Design the units ring for a hand pipette's counter. It shows 0 to 9 in a window and turns once per 10 µL. Sizes in mm, heights from its underside, which rides on the next ring. A fixed arbor, 11.1 across, ends 3 up. An 8.6 spindle drives the ring while sliding 15.5 through it; its two opposite grooves are 2.0 and 2.6 wide, with floors 3.45 from the axis. Two opposite spring noses, radius 0.93, lying 4.7 to 6.5 from the axis, press down with about 1.5 to 3.1 N. They must click at each figure, resting 5.55 up and lifting 0.45. An eight-tooth pinion, module 0.75, stands 10.5 from the axis. At figure 0 the grooves, the noses and the pinion stand in one line, the pinion on the wider groove's side; seen from above, the ring turns clockwise to count down. The pinion must turn a quarter once per revolution, between 0 and 9, and otherwise stay locked. Its four narrow teeth reach 0.65 up, its four wide ones 2.0. The neighbouring drums are 16 across, the housing bore 16.7. Greased, 15 to 40 °C, 100,000 a year.

One ring has to show, click, carry and lock, so each job gets its own level. Acetal suits the sliding and the small teeth, and injection moulding forms them all at once; the figures are printed afterwards.

At the bottom, 1.2 mm high, are two neighbouring teeth. Two of the pinion's eight make the quarter turn. Above them a 16 mm drum begins. The narrow pinion teeth pass under it, but the wide ones, reaching 2.0 mm, ride on its rim and cannot turn. A gap in the rim between the carry teeth, up to 2.45 mm, lets one wide tooth through.

The top face, 6 mm up, has ten 90° notches, 0.65 mm deep. A 0.93 mm nose rests on both flanks 0.45 mm down, clear of the floor, so it centres each figure.

The bore runs on the arbor with 0.1 mm a side, then narrows to 8.8 mm for the spindle. Keys 1.8 and 2.4 mm wide fit the unequal grooves one way only.

The part in CadQuery (millimetres):

```python
"""Units ring."""

from math import acos, cos, pi, radians, sin, sqrt, tan
import cadquery as cq

DRAFT = 0.55
MODULE = 0.75
RING_TEETH = 20
BACKLASH = 0.16
FIGURES, RING_ROOT = 10, MODULE * (RING_TEETH / 2 - 1.25)
RING_Z, RING_PITCH, DRUM_R, ARBOR_D = 120, 5.7, 8, 11.1
CARRY_H = 1.2
UNITS_H = 6
CARRY_ANGLE = 180 + 180 / FIGURES  # the pinion stands at 180 degrees; the ring is drawn at 0, half a figure before the middle of the carry to 9
UNITS_Z = RING_Z + 2 * RING_PITCH
ARBOR_Z = UNITS_Z + 3
RUNNING = 0.1
CLICK_T = 0.18
CLICK_BEND_R = 0.75
CLICK_R = 6.5
CLICK_LIFT = 0.45
SHAFT_D = 8.6
KEY_R, KEYS = 3.45, {1: 1.8, -1: 2.4}  # side and width: unequal, so that the units ring fits one way


def tooth(count, tip, z, height):
    """One involute tooth along +X, 20 degrees of pressure angle."""
    pitch_r = MODULE * count / 2
    base_r, root = pitch_r * cos(radians(20)), pitch_r - 1.25 * MODULE
    involute = lambda r: tan(acos(base_r / r)) - acos(base_r / r)
    half = lambda r: (pi * MODULE / 2 - BACKLASH / 2) / (2 * pitch_r) + involute(pitch_r) - involute(max(r, base_r))
    flank = [(r * cos(half(r)), r * sin(half(r))) for r in (root - 0.2, base_r, (base_r + tip) / 2, tip)]
    other = [(x, -y) for x, y in flank]
    return (
        cq.Workplane("XY", origin=(0, 0, z))
        .moveTo(*flank[0])
        .lineTo(*flank[1])
        .threePointArc(flank[2], flank[3])
        .lineTo(*other[3])
        .threePointArc(other[2], other[1])
        .lineTo(*other[0])
        .close()
        .extrude(height)
    )


def carry_teeth(z, height):
    """Two neighbouring teeth, which turn the pinion once in each turn of the ring."""
    pitch = 360 / RING_TEETH
    teeth = cq.Workplane("XY", origin=(0, 0, z)).circle(RING_ROOT).extrude(height)
    one = tooth(RING_TEETH, DRUM_R - 0.02, z, height)
    for angle in (CARRY_ANGLE - pitch / 2, CARRY_ANGLE + pitch / 2):
        teeth = teeth.union(one.rotate((0, 0, 0), (0, 0, 1), angle))
    return teeth


def carry_gap():
    """The gap between the carry teeth runs on into the drum's rim, and lets a wide tooth of the pinion through."""
    half = 9 * tan(pi / RING_TEETH)
    return (
        cq.Workplane("XY", origin=(0, 0, CARRY_H))
        .polyline([(0, 0), (9, -half), (9, half)])
        .close()
        .extrude(1.25)
        .rotate((0, 0, 0), (0, 0, 1), CARRY_ANGLE)
        .cut(carry_teeth(CARRY_H, 1.25))
    )


def carry_drum(height, taper=0):
    """Figure drum with the carry teeth under it; its rim locks the pinion between carries."""
    drum = cq.Workplane("XY", origin=(0, 0, CARRY_H)).circle(DRUM_R).extrude(height - CARRY_H, taper=taper)
    return carry_teeth(0, CARRY_H).union(drum).cut(carry_gap())


web, floor = ARBOR_Z + 0.4 - UNITS_Z, CLICK_LIFT + 0.2
half = CLICK_LIFT + (CLICK_BEND_R + CLICK_T) * (sqrt(2) - 1)
ring = (
    carry_drum(UNITS_H, DRAFT)
    .cut(cq.Workplane("XY").circle(ARBOR_D / 2 + RUNNING).extrude(web))
    .cut(cq.Workplane("XY").circle(SHAFT_D / 2 + RUNNING).extrude(UNITS_H))
)

# a 90 degree click notch for each figure, greased; each nose of the spring lies on both flanks
notch = (
    cq.Workplane("YZ", origin=(KEY_R, 0, 0))
    .polyline([(-half, UNITS_H), (floor - half, UNITS_H - floor), (half - floor, UNITS_H - floor), (half, UNITS_H)])
    .close()
    .extrude(CLICK_R + 0.4 - KEY_R)
)
for i in range(FIGURES):
    ring = ring.cut(notch.rotate((0, 0, 0), (0, 0, 1), i * 360 / FIGURES))

for side, width in KEYS.items():
    key = cq.Workplane("XY", origin=(side * (KEY_R + 1.1), 0, web)).box(
        2, width, UNITS_H - floor - web, centered=(True, True, False)
    )
    ring = ring.union(key)

result = ring
```
